Top half of a drone's folding arm, 200,000 a year. Datum: hinge axis, x along the arm, z up from the split, mm.

- Motor: 8.5 across, x 16.5 to 36.5, on z 0. Hold it against 4.9 mN m; it warms by 40 K and needs air.
- Rotor shaft: 1.46, upright at x 43.3. Its bush, 3 across, sits at z 3.35 to 4.85, over a 7.4 gear. The propeller turns above z 6.
- Body: a 10.1 bore above z 5.5 guides the root and passes the motor's 4.3 x 2.8 plug. A wall 6.3 away, 77.7° clockwise from the arm, stops it open.
- Lower half: a 1.4 x 4 screw goes down at x 13.2 into a 3.2 boss topping at z 1. Another comes up at x 50 through a 3.0 socket, 1.8 deep.

A knock puts 10 N down at x 43.3. Stay within 7 of the axis sideways.

The half shell draws straight off a core, so it is an ABS moulding, with walls of about 1 mm to keep the arm light.

The motor is gripped only in a 2 mm band at each end, bored 8.41 mm. The 0.09 mm of squeeze holds the can against its torque, also when warm. Between the bands the wall stands clear and air flows round the can. It enters at the open ends of six cross grooves, and six more slots open over the gear.

At the root a spigot of 9.9 mm turns in the body's bore with 0.2 mm of play. Its own bore, 7.8 mm at the narrowest, lets the plug through. The root is round but for one square corner, which meets the stop wall.

The bush seat is 0.03 mm under size for a press fit. At the tip, a 2.9 mm foot drops into the lower half's socket, lines up the halves and takes the screw.

CAD program (build123d, mm):

```python
"""Arm upper B."""

from functools import cache
from math import cos, radians, sin, tan
from build123d import *

DRAFT = 1  # degrees, where a call gives no other; the walls of collar and tube take 2
RIB_DRAFT = 0.6  # degrees, on ribs, bosses and core pins
WALL = 1.2
RIB = 1
LEAD_IN = 0.3
PLAY = 0.2
SWEEP = 12.3
ROOT_R, ROOT_H, ROOT_FLOOR = 6.3, 11, 1.6
SPIGOT_D, SPIGOT_H = 9.9, 2
ARM_L = 43.3
COLLAR_ROWS = [(1, 5.35, 5.4, 5), (5, 5.15, 5.4, 4.2), (8.5, 5.1, 5.4, 3.4), (12.5, 5.45, 5.5, 2.7), (16.8, 5.7, 5.65, 2.3)]
COLLAR_FLARE = [0.75, 0.55, 0.25, 0.05, 0]  # each row's shift toward the body's middle, by which the collar blends into the barrel
TUBE_ROWS = [(16, 5.4, 5.35), (20, 5.4, 5.35), (24, 5.45, 5.35), (28, 5.6, 5.35), (32, 5.85, 5.4), (36.5, 6.25, 5.45), (40.3, 6.55, 5.55)]
POD_W, POD_H, ARM_FULLNESS = 6.65, 5.6, 2.3
ARM_WALL, TUBE_WALL = 1.1, 0.95
GROOVE_AT, GROOVE_PITCH, GROOVES, GROOVE_L, GROOVE_W, GROOVE_DEPTH, INLET_L = 19.8, 2.6, 6, 7.6, 1.2, 0.4, 1.4
VENT_AT, VENT_ANGLE, VENT_W, VENT_FROM, VENT_SILL = (38.6, 41.7), 42, 1.3, 3.1, 1.9
COLLAR_SCREW_AT, COLLAR_SCREW_SEAT = 13.2, 2
LUG_AT, LUG_H, KNOB_D, KNOB_H = 50, 3, 3.3, 2.5
LUG_D = 5
LUG_SPIGOT_D = 2.9
SMALL_PILOT = 1.1
SMALL_CLEAR = 1.6
SMALL_HEAD = 2.7
SMALL_BOSS = 3.2
MOTOR_D = 8.5
MOTOR_L = 20
MOTOR_AT, MOTOR_SEAT, MOTOR_BAND = 36.5, 8.41, 2  # its front face; the arm's two screws clamp it in a band at each end, which takes its torque also when warm
SHAFT_D = 1.46
BUSH_D = 3
BUSH_L = 1.5
BUSH_AT = 3.35
PRESS = 0.03  # by which the bush's seat is under size, on the diameter
ABOVE = (Align.CENTER, Align.CENTER, Align.MIN)


def lean(height, draft=DRAFT):
    return abs(height) * tan(radians(draft))


def post(x, y, d, tip, root):
    """A round boss or core pin, d across at its tip and wider toward its root."""
    plane = Plane((x, y, tip), z_dir=(0, 0, root - tip))
    return Solid.make_cone(d / 2, d / 2 + lean(root - tip, RIB_DRAFT), abs(root - tip), plane)


def pin(x, y, d, z0, z1):
    """A short parallel seat or spigot, which needs no draft."""
    return Solid.make_cylinder(d / 2, abs(z1 - z0), Plane((x, y, min(z0, z1))))


def mouth(x, y, z, d, way):
    """The lead-in of a bore that is d across and runs from z along way (1 up, -1 down)."""
    return Solid.make_cone(d / 2 + LEAD_IN, d / 2 - LEAD_IN, 2 * LEAD_IN, Plane((x, y, z), z_dir=(0, 0, way)))


def polar(r, angle):
    return r * cos(radians(angle)), r * sin(radians(angle))


def arm_section(x, w, h, fullness=ARM_FULLNESS):
    """Half a section of the arm, which runs on a little below the seam."""
    angles = [0, 12, 28, 45, 62, 78, 90]
    spokes = [(c / (c ** fullness + s ** fullness) ** (1 / fullness), s / (c ** fullness + s ** fullness) ** (1 / fullness)) for c, s in (polar(1, a) for a in angles)]
    right, turns = [(1, -0.25), *spokes], [-14, *angles]
    shares, steps = right + [(-s, t) for s, t in right[-2::-1]], turns + [180 - a for a in turns[-2::-1]]
    points = [Vector(x, s * (w - t * lean(h, 2)), t * h) for s, t in shares]
    return Wire([Edge.make_spline(points, parameters=steps), Edge.make_line(points[-1], points[0])])


@cache
def collar(wall=0):
    return Solid.make_loft([Pos(0, -flare) * arm_section(x, w - wall, h - wall, n) for (x, w, h, n), flare in zip(COLLAR_ROWS, COLLAR_FLARE)])


@cache
def tube(wall=0):
    """The tube and its pod, which ends in a dome."""
    w, h = POD_W - wall, POD_H - wall
    dome = [(ARM_L + w * sin(radians(a)), w * cos(radians(a)), h * cos(radians(a)) ** 0.85) for a in (0, 20, 38, 54, 68, 80)]
    return Solid.make_loft([arm_section(*row) for row in [(x, a - wall, b - wall) for x, a, b in TUBE_ROWS] + dome])


def root_block(inset, height):
    """The root barrel; its one square corner fills the flank's notch and is the open stop."""
    r = ROOT_R - inset
    with BuildPart() as block:
        with BuildSketch(Plane.XY.rotated((0, 0, -SWEEP))):
            with BuildLine():
                Polyline((r, 0), (r, r), (0, r))
                CenterArc((0, 0), r, 90, 270)
            make_face()
        extrude(amount=height, taper=RIB_DRAFT)
    return block.part


def vents():
    """Six cooling slots over the gears."""
    with BuildPart() as slot:
        with Locations((VENT_FROM, 0, VENT_SILL)):
            Box(5, VENT_W, 6, align=(Align.MIN, Align.CENTER, Align.MIN))
        fillet(slot.edges(), VENT_W / 2 - 0.1)
    places = [Location((x, 0, 0), (0, 0, side * 90)) for x in VENT_AT for side in (1, -1)]
    places += [Location((ARM_L, 0, 0), (0, 0, side * VENT_ANGLE)) for side in (1, -1)]
    return [place * slot.part for place in places]


def grooves():
    with BuildPart() as cutters:
        with BuildSketch(Plane.XY.offset(2)):
            with Locations(*[(GROOVE_AT + k * GROOVE_PITCH, 0) for k in range(GROOVES)]):
                SlotOverall(GROOVE_L, GROOVE_W, rotation=90)
        extrude(amount=5)
        add(tube(GROOVE_DEPTH), mode=Mode.SUBTRACT)
    return cutters.part


def inlets():
    """Both ends of each groove are open, and let the rotor's wash in round the motor."""
    with BuildPart() as cutters:
        with BuildSketch(Plane.XY.offset(1)):
            with Locations(*[(GROOVE_AT + k * GROOVE_PITCH, side * (GROOVE_L - INLET_L - 0.1) / 2) for k in range(GROOVES) for side in (1, -1)]):
                SlotOverall(INLET_L, GROOVE_W - 0.1, rotation=90)
        extrude(amount=6)
    return cutters.part


def along_arm(d, x0, x1):
    return Solid.make_cylinder(d / 2, x1 - x0, Plane((x0, 0, 0), x_dir=(0, 0, -1), z_dir=(1, 0, 0)))


@cache
def arm_half():
    """What the upper and the lower half have in common."""
    back = MOTOR_AT - MOTOR_L
    with BuildPart() as gear_room:
        add(tube(TUBE_WALL))
        split(bisect_by=Plane.YZ.offset(MOTOR_AT + RIB + 0.1))
        add(post(ARM_L, 0, BUSH_D + 1.9, BUSH_AT, POD_H + 1), mode=Mode.SUBTRACT)
        add(post(LUG_AT, 0, LUG_D, -2, POD_H), mode=Mode.SUBTRACT)
    with BuildPart() as wire_room:
        add(collar(ARM_WALL))
        split(bisect_by=Plane.YZ.offset(back - RIB - 0.1), keep=Keep.BOTTOM)
    with BuildPart() as motor_room:
        add(tube(TUBE_WALL))  # air flows round the can between the two bands that hold it
        split(bisect_by=Plane.YZ.offset(back + MOTOR_BAND))
        split(bisect_by=Plane.YZ.offset(MOTOR_AT - MOTOR_BAND), keep=Keep.BOTTOM)
        add(along_arm(MOTOR_SEAT, back - 0.1, MOTOR_AT + 0.1))
        add(along_arm(MOTOR_D - 1.2, COLLAR_SCREW_AT + 1, back))
        add(along_arm(MOTOR_D - 2, MOTOR_AT, MOTOR_AT + 2))
    with BuildPart() as half:
        add([collar(), tube()])
        split(bisect_by=Plane.XY)
        add(root_block(0, ROOT_H / 2))
        add([grooves(), *vents()], mode=Mode.SUBTRACT)
        # hollows for the leads, the motor, the gears and the bush
        add([root_block(ARM_WALL, ROOT_H / 2 - ROOT_FLOOR), wire_room.part, gear_room.part, motor_room.part], mode=Mode.SUBTRACT)
        add([pin(ARM_L, 0, BUSH_D - PRESS, BUSH_AT, BUSH_AT + BUSH_L), mouth(ARM_L, 0, BUSH_AT, BUSH_D - 0.3, 1), pin(ARM_L, 0, SHAFT_D + 3 * PLAY, BUSH_AT, POD_H + 1)], mode=Mode.SUBTRACT)
    return half.part


def collar_well():
    return post(COLLAR_SCREW_AT, 0, SMALL_HEAD + 0.2, COLLAR_SCREW_SEAT, ROOT_H)


@cache
def make_arm_upper_a():
    foot = COLLAR_SCREW_SEAT - RIB
    with BuildPart() as spigot:  # hollow for the leads; it turns in the upper shell
        with Locations((0, 0, ROOT_H / 2)):
            Cylinder(SPIGOT_D / 2, SPIGOT_H, align=ABOVE)
        chamfer(spigot.edges().group_by(Axis.Z)[-1], LEAD_IN)
    with BuildPart() as knob:  # its foot enters the lower half's lug and takes the tip screw
        add(post(LUG_AT, 0, KNOB_D, KNOB_H, 0))
        add(pin(LUG_AT, 0, LUG_SPIGOT_D, WALL - LUG_H, 0))
        chamfer(knob.edges().group_by(Axis.Z)[0], LEAD_IN)
        fillet(knob.edges().group_by(Axis.Z)[-1], 0.4)
    with BuildPart() as arm:
        add(arm_half())
        add([spigot.part, knob.part, post(COLLAR_SCREW_AT, 0, SMALL_HEAD + 2.3, foot - 0.5, ROOT_H / 2 - 0.7)])
        add([post(0, 0, SPIGOT_D - 2.2, ROOT_H, 0), post(LUG_AT, 0, SMALL_PILOT - 0.05, KNOB_H - 0.9, WALL - LUG_H),
             collar_well(), pin(COLLAR_SCREW_AT, 0, SMALL_CLEAR, foot, COLLAR_SCREW_SEAT), pin(COLLAR_SCREW_AT, 0, SMALL_BOSS + 0.12, 0, foot), inlets()], mode=Mode.SUBTRACT)
    return arm.part


with BuildPart() as arm:
    add(make_arm_upper_a())
    mirror(about=Plane.XZ, mode=Mode.REPLACE)

result = arm.part
```
